- Marks a robot joint's zero position to the eye, so that a fitter sees at once whether a joint is near zero. A pin gauge does the exact setting.
- Three per robot, 600 a year, all alike.
- Seats: flat, white-painted cast pads. The smallest is 12 × 28 mm; one is the 13 mm wide edge of a fork.
- Two of them face each other across a turning joint, 80 and 86 mm from its axis. Their pads are 7 mm apart along the axis; keep at least 3 mm clear between the marks.
- No load. Welding spatter, dust and wiping.

A mark needs contrast and a sharp point, nothing more. The tab is a plate of 10 × 24 × 2 mm in S235, cut on the laser and powder coated black, which stands out on white paint. It fits the 12 × 28 mm pad and the 13 mm fork edge alike, so one piece serves all three places.

A V notch, 4 mm wide and 3 mm deep, sits in the middle of one long edge. At 80 mm from the axis one degree is 1.4 mm, so two notches out of line by a degree are plain to see.

The tab carries no load and is glued on. It has no holes, and the thin castings need no threads for it. Corners are rounded to 2 mm so that a wiping cloth does not catch.

CAD program (build123d, mm):

```python
"""Zero tab."""

from build123d import *

SUBTRACT = Mode.SUBTRACT


def sharp(points):
    return Face(Wire.make_polygon([Vector(p) for p in points]))


ZERO_TAB = (10, 24, 2)


def notched(long, wide, thick):
    """A small plate with a notch in its -x edge."""
    with BuildPart() as mark:
        add(plate(long, wide, thick, 2))
        extrude(sharp([(-long / 2, -2), (3 - long / 2, 0), (-long / 2, 2)]), thick, mode=SUBTRACT)
    return mark.part


def plate(wide, long, thick, corner=0):
    with BuildPart() as piece:
        with BuildSketch():
            RectangleRounded(wide, long, corner) if corner else Rectangle(wide, long)
        extrude(amount=thick)
    return piece.part


result = notched(*ZERO_TAB)
```
